A pH meter's electrode arm stands beside the case and has no foot of its own. This plate ties it to the meter and keeps the set from tipping when 3 N presses on the electrode, 297 mm from the post.

Datum: bench, middle of the meter's front; x right, y back.
- Case underside: x ±81, y 14 to 219, 3.84 mm up. M3 inserts at (±36, 65) and (±36, 135); sprue mark, 5 mm wide, at (0, 116.5).
- Case feet: 9.5 mm across, at (±68, 25) and (±68, 208).
- Arm post: 12.3 mm foot, 5 mm stud with its head clinched into this plate from below, at (142, 108.5). A 6 mm lug 16 mm behind it dips 2 mm below the case's underside and must stop at ±45°.
- Bench pads: 10 mm across, 0.8 mm thick.

Stay behind y = -35 (beaker), left of x = 205, and under 1.1 kg. Splashes and 70% ethanol occur. 3,000 a year.

Weight helps here, so the plate is mild steel. With 0.8 mm pads under a case 3.84 mm up, it is 3.04 mm thick and weighs 323 cm² x 0.304 cm x 7.85 g/cm³ = 0.77 kg. Aluminium would give 0.27 kg.

The outline is laser cut, the holes are drilled and the plate is powder coated against splashes. The sheet is stock 3 mm; 0.06 to 0.08 mm of powder on each face brings it to about 3.14 mm. That is 0.1 mm more than drawn and sets the pads under the arm as much lower than the case's own feet, which the rubber takes up.

A toe 70 mm wide runs forward under the arm to y = 8. It puts the front pad at y = 18, 90 mm ahead of the post. Without it the plate's edge there would lie at y = 78, and the pad would stand only about 20 mm ahead. Under the case the front part narrows to 100 mm and passes between the rubber feet.

A curved slot, 7 mm wide, takes the 6 mm lug, and its ends stop the arm at 45° each way. A 12 mm window clears the sprue mark. The screws are countersunk from below, 6.8 mm wide, which leaves a 1.3 mm land under each head.

The model, in OpenSCAD:

```openscad
// Base plate. x and y are the brief's; z = 0 is the plate's underside, 0.8 mm above the bench.

$fn = 96;
ARC_STEPS = 48;
eps = 0.01;

PLAY = 0.2;
PLATE_T = 3.04;
PLATE_W = 100;
PLATE_NOSE = 12;
PLATE_FRONT = 40;
// weight and reach against tipping
WING_X = -78;
WING_FRONT = 78;
PLATE_REAR = 170;
TOE_X = [103, 173];
TOE_FRONT = 8;
TOE_R = 12;
ARM_X = 142;
POST_Y = 108.5;
PLATE_SCREWS = [for (y = [65, 135], x = [-36, 36]) [x, y]];
PLATE_HOLE = 3.4;
PLATE_SINK = 6.8;
SPRUE_Y = 116.5;
SPRUE_HOLE = 12;  // room for the lower shell's gate mark
SWING = 45;
LUG_D = 6;
LUG_R = 16;
LUG_PLAY = 0.5;
STUD_D = 5;

function unit(v) = v / norm(v);
function polar(r, a) = r * [cos(a), sin(a)];
function arc(centre, r, start, sweep) =
    [for (i = [0 : ARC_STEPS]) centre + polar(r, start + sweep * i / ARC_STEPS)];

// The arc that rounds corner p between its neighbours a and b.
function corner_arc(a, p, b, r) =
    let (
        u = unit(a - p),
        v = unit(b - p),
        half = acos(u * v) / 2,
        centre = p + unit(u + v) * r / sin(half),
        start = p + u * r / tan(half) - centre,
        side = sign(v[0] * u[1] - v[1] * u[0])
    )
    arc(centre, r, atan2(start[1], start[0]), side * (180 - 2 * half));

// A face through corners [x, y, radius], counterclockwise.
module rounded(corners) {
    n = len(corners);
    xy = [for (c = corners) [c[0], c[1]]];
    polygon([for (i = [0 : n - 1])
        each corner_arc(xy[(i + n - 1) % n], xy[i], xy[(i + 1) % n], corners[i][2])]);
}

// A slot of the given width along an arc about the origin, centred on +y.
module arc_slot(r, half, width) {
    w = width / 2;
    polygon(concat(
        arc([0, 0], r + w, 90 - half, 2 * half),
        arc(polar(r, 90 + half), w, 90 + half, 180),
        arc([0, 0], r - w, 90 + half, -2 * half),
        arc(polar(r, 90 - half), w, 270 - half, 180)
    ));
}

module plate_outline() {
    side = PLATE_W / 2;
    inner = TOE_X[0];
    outer = TOE_X[1];
    wing = [[side, WING_FRONT], [inner, WING_FRONT], [inner, TOE_FRONT], [outer, TOE_FRONT], [outer, PLATE_REAR],
            [WING_X, PLATE_REAR], [WING_X, WING_FRONT], [-side, WING_FRONT]];
    half = SWING - (LUG_PLAY - PLAY / 2) / LUG_R * 180 / PI;

    difference() {
        rounded(concat(
            [[0, PLATE_NOSE, 90], [side, PLATE_FRONT, 6]],
            [for (c = wing) [c[0], c[1], TOE_R]],
            [[-side, PLATE_FRONT, 6]]
        ));
        translate([0, SPRUE_Y])
            offset(r = 4)
                square(SPRUE_HOLE - 2 * 4, center = true);
        translate([ARM_X, POST_Y])
            arc_slot(LUG_R, half, LUG_D + 2 * LUG_PLAY);  // its ends stop the swivel
    }
}

// Screw hole, countersunk at 90 degrees from the underside.
module screw_hole() {
    hole = PLATE_HOLE / 2;
    sink = PLATE_SINK / 2;
    rotate_extrude()
        polygon([[0, -eps], [sink + eps, -eps], [hole, sink - hole],
                 [hole, PLATE_T + eps], [0, PLATE_T + eps]]);
}

module plate() {
    difference() {
        linear_extrude(height = PLATE_T)
            plate_outline();
        translate([ARM_X, POST_Y, -eps])
            cylinder(d = STUD_D, h = PLATE_T + 2 * eps);
        for (place = PLATE_SCREWS)
            translate(place)
                screw_hole();
    }
}

plate();
```
